The slewing deck of a demolition robot has a raised edge that closes the gap under the engine hood's doors. This is the length on the left, behind the middle. The other lengths will take their cross-section from it.

- Datum: the edge's outer face and the deck's top. The deck plate ends 34 mm inboard of that face.
- Length 965 mm. The front end butts in line against the next length; the rear end meets one at 90°.
- It carries a door striker 158 mm above the deck, from 8 to 32 mm inboard and 460 mm from the front end.
- The door's sill hangs 162 mm above the deck; stay below it.
- One of the hood's feet, 15 mm thick, is bolted to the deck after welding. Its outer edge lies 60 mm inboard, from 221 to 291 mm from the front end.
- A mechanic may step on it with the door open: 1 kN.
- All neighbours are of weldable steel. 60 a year.

One folded sheet can make the foot, the face and the seat for the striker. The face stands upright to 158 mm, 4 mm under the door's sill. A 50 mm flange turns inward there and carries the striker.

At the bottom the sheet slopes in by 40 mm and ends in a foot that lies on the deck, up to 58 mm inboard of the face. This bridges the 34 mm between deck plate and face without a separate filler, and gives a flat seam to weld. Beside the hood's foot only 60 − 58 = 2 mm are left, too little for a fillet, so the seam along the inboard edge is interrupted from 210 to 300 mm from the front end.

In 4 mm S235, 1 kN on 100 mm of the flange's free edge makes 1,000 × 46 / (100 × 4² / 6) = 172 MPa, below yield.

The front end is square and the rear end mitred at 45°. The face stops 4 mm short of the corner, which leaves a groove for the weld. All bends have a 4 mm inner radius.

The model, in build123d:

```python
"""Rear skirt left."""

from math import radians, tan
from build123d import *

CARRIER_TOP = 575
RING_PLATE_T = 20
RING_Z = CARRIER_TOP + RING_PLATE_T
RING_HIGH = 89
BED_T = 3  # a bed of epoxy under the slewing ring, and another between ring and deck
DECK_Z, DECK_T = RING_Z + RING_HIGH + 2 * BED_T, 20
FLOOR_Z = DECK_Z + DECK_T
DECK_REAR = 1040
DECK_TOP = 868
SKIRT_T, SKIRT_CHAMFER, SKIRT_FLANGE, SKIRT_FOOT, SEAM = 4, 40, 50, 58, 0.5
SKIRT_SEAM = 75


def facet(*points):
    return Face(Wire.make_polygon(points))


def edge_along(face, origin, way):
    """From where to where the face's straight edges lie on a line, or None."""
    ends = [(v - origin).dot(way) for e in face.edges().filter_by(GeomType.LINE)
            if all((e @ k - origin).cross(way).length < 1e-4 for k in (0, 1)) for v in (e @ 0, e @ 1)]
    return (min(ends), max(ends)) if ends else None


def folded(thick, radius, inside, *facets):
    """A folded sheet from the facets of one skin, drawn with sharp corners; the metal lies toward inside.

    Each facet hangs on an earlier one by a common edge, which becomes a bend of this inner radius
    (or of one radius for each bend).
    """
    first = facets[0].normal_at()
    inward = [first if first.dot(Vector(inside) - facets[0].center()) > 0 else -first]
    flats, bends = list(facets), []
    for k, child in enumerate(facets[1:], 1):
        parent, origin, way = next((j, e @ 0, e % 0) for j in range(k) for e in child.edges().filter_by(GeomType.LINE) if edge_along(facets[j], e @ 0, e % 0))
        back, ahead = (((d := f.center() - origin) - way * d.dot(way)).normalized() for f in (facets[parent], child))
        angle, way = 180 - back.get_angle(ahead), ahead.cross(back).normalized()
        convex = ahead.dot(inward[parent]) > 0
        inner = radius[k - 1] if isinstance(radius, tuple) else radius
        setback = (inner + thick * convex) * tan(radians(angle) / 2)
        inward.append(inward[parent].rotate(Axis((0, 0, 0), way), angle))
        for j, away in ((parent, back), (k, ahead)):
            flats[j] = flats[j].split(Plane(origin + away * setback, z_dir=away), Keep.TOP)
        bends.append((parent, k, origin + back * setback, origin + ahead * setback, way, angle, inner + thick if convex else -inner))
    solids = [Solid.extrude(flat, way * thick) for flat, way in zip(flats, inward)]
    for parent, k, start, end, way, angle, reach in bends:
        spans = edge_along(flats[parent], start, way), edge_along(flats[k], end, way)
        a, b, deep = start + way * max(s[0] for s in spans), start + way * min(s[1] for s in spans), inward[parent] * thick
        solids.append(Solid.revolve(facet(a, b, b + deep, a + deep), angle, Axis(start + inward[parent] * reach, way)))
    return solids[0].fuse(*solids[1:]).clean()


long = DECK_REAR - SKIRT_SEAM
turns = (0, 90)

knee, high = SKIRT_CHAMFER, DECK_TOP - FLOOR_Z
first, last = (tan(radians(turn / 2)) for turn in turns)

def edge(y, z, inset):
    return [(first * (y + inset), y, z), (long - last * (y + inset), y, z)]

band = lambda a, b: facet(*a, *reversed(b))
with BuildPart() as part:
    add(folded(SKIRT_T, SKIRT_T, (0, 1, 0), band(edge(0, knee, SKIRT_T), edge(0, high, SKIRT_T)), band(edge(0, knee, SKIRT_T), edge(knee, 0, SKIRT_T)),
               band(edge(0, high, SEAM), edge(SKIRT_FLANGE, high, SEAM)), band(edge(knee, 0, SKIRT_T), edge(SKIRT_FOOT, 0, SKIRT_T))))

result = part.part
```
